This part carries the push of a pipette's tip ejector 6 mm down the handle, from a 1.5 × 14 mm steel pin to a round collar, with up to 70 N. Heights count from the collar's top face at rest, a rim of 11.2 to 13.1 mm radius about the handle's axis: the pin is 79 mm up and 13.6 mm out and carries a pinion 8 mm wide and 7 mm across, and the handle is round with 11.5 mm radius up to 16 mm, then flat, 10.9 mm from the axis. Two counter pinions of 3.5 mm radius stand 9.8 mm out between 34 and 45 mm, and a 2.8 mm return spring, 24 mm long when free and 19 mm as fitted, stands 12.5 mm out on a handle ledge 49.5 mm up; a sliding cover leaves 14.7 mm of width between its guides, which stay above 18 mm, and a depth to 14.7 mm from the axis low down and 17.6 mm at the pin. Racks 8 mm wide on the handle and the cover mesh with the pinion; the cover's teeth reach in to 16.2 mm from the axis, and come down to 66 mm at full travel. Yearly need is 20,000, all steamed at 121 °C.

The space is a narrow slot between handle and cover, so the rod is a flat moulded strip, 14.2 mm wide and 0.2 mm clear of the handle's flat.

- **Top:** a fork with an 8.4 mm gap takes the pinion. Its eyes are 1.46 mm, so the pin is a press fit. Each arm is about 1.9 mm thick, and the pin bears on them with 70 / (2 × 1.9 × 1.5) = 12 MPa.
- **Foot:** it curves round the handle at 11.7 mm radius and rests on the outer 1.4 mm of the collar's rim.
- **Counter pinions:** a channel of 3.9 mm radius, from 31.5 to 51.5 mm up, clears them through the full 6 mm of travel.
- **Spring:** it lies in a pocket 3.3 mm wide. A 1.6 mm slot goes right through, so that a blade can lift the spring's foot over the ledge at assembly.

PVDF bears the steam and is tough enough to hold a pressed pin without cracking.

CAD program (FreeCAD, mm):

```python
"""Ejector rod. z runs up the handle's axis, with the collar's top face at rest at z = 95; the rod lies toward -x."""

import math

import FreeCAD as App
import Part
from FreeCAD import Vector

DRAFT = 0.6
EJECT = 6  # travel of rod and collar; the sliding cover goes twice as far
COLLAR_TOP = 95
RAIL_Z = 111
SEAM_Z = 179
BACK_X = -10.9
BOSS_R = 11.5
PUSHER_Z = 106
LIP_Y = 7.35
COUNTER_MODULE = 0.7
RING_TEETH = 20
CARRY_TEETH = 8
AXLE_X, AXLE_Z, AXLE_L, PIN_D = -COUNTER_MODULE * (RING_TEETH + CARRY_TEETH) / 2, 126.5, 16, 1.5
PINION_W = 8
PINION_X = -13.6
PINION_Z = 174
ROD_EDGE = -8.6
ROD_SPRING_Z = 144.5
ROD_SPRING_TOP = 163.5
FORK_Z = 165
SPRINGS = {
    "Ejector spring": (0.35, 2.8, 28, 24, ROD_SPRING_TOP - ROD_SPRING_Z),
}


def disc(radius, z0, z1, x=0):
    return Part.makeCylinder(radius, z1 - z0, Vector(x, 0, z0))


def drafted(width, z0, z1, depth, x, angle=DRAFT):
    """A rectangle raised from x away from the body, its walls leaning in by the draft."""
    lean = depth * math.tan(math.radians(angle))
    half = width / 2
    wedge = Part.makeWedge(-half, 0, z0, z0 + lean, -half + lean,
                           half, depth, z1, z1 - lean, half - lean)
    return wedge.rotated(Vector(0, 0, 0), Vector(0, 0, 1), 90).translated(Vector(x, 0, 0))


def oval(reach, half, full=1):
    """Control points of half an oval: an ellipse at fullness 0, squarer at 1."""
    side = [(0, half), ((0.55 + full / 4) * reach, half), ((1.325 - full / 8) * reach, (0.7 + full / 5) * half)]
    return [(x, -y) for x, y in side] + side[::-1]


def back_form(half, *rows):
    """Rows: height and reach to the sliding cover's side."""
    sections = []
    for z, back in rows:
        poles = [Vector(x, y, z) for x, y in oval(-back, half)]
        curve = Part.BezierCurve()
        curve.setPoles(poles)
        sections.append(Part.Wire([curve.toShape(), Part.makeLine(poles[-1], poles[0])]))
    return Part.makeLoft(sections, True, True)


def rod_room():
    """What the rod leaves free for the body, the carry pinions and its spring"""
    face = BACK_X - 0.2
    bottom = RAIL_Z - 0.2
    body = Part.makeBox(-face, 24, SEAM_Z - bottom, Vector(face, -12, bottom))
    boss = disc(BOSS_R + 0.2, COLLAR_TOP, RAIL_Z + EJECT + 0.5)
    pinions = disc(3.9, AXLE_Z, AXLE_Z + AXLE_L + EJECT - 2, AXLE_X)
    pocket = drafted(3.3, ROD_SPRING_TOP - SPRINGS["Ejector spring"][3] - 0.5, ROD_SPRING_TOP, 3, face)
    # through it a blade lifts the spring's foot over the body's ledge
    slot = drafted(1.6, ROD_SPRING_Z + 1.5 - 8.5, ROD_SPRING_Z + 1.5, 6, face)
    return [body, boss, pinions, pocket, slot]


steps = [
    drafted(width, COLLAR_TOP, top, 10, ROD_EDGE)
    for width, top in ((22, RAIL_Z - 0.2), (2 * LIP_Y - 0.5, FORK_Z), (PINION_W + 4.3, PINION_Z + 2.5))
]
outline = steps[0].multiFuse(steps[1:]).removeSplitter()
# fork for the pinion
outline = outline.cut(drafted(PINION_W + 0.4, FORK_Z, FORK_Z + 20, 10, ROD_EDGE, -DRAFT))

rod = back_form(10.3, (94, 13.3), (PUSHER_Z, 14.4), (132, 15.5), (178, 16.8))
rod = rod.common(outline)
for room in rod_room():
    rod = rod.cut(room)
# the sliding cover's walls keep the pin from walking out
rod = rod.cut(Part.makeCylinder(PIN_D / 2 - 0.02, 20, Vector(PINION_X, -10, PINION_Z), Vector(0, 1, 0)))

result = rod.removeSplitter()
Part.show(result)
```
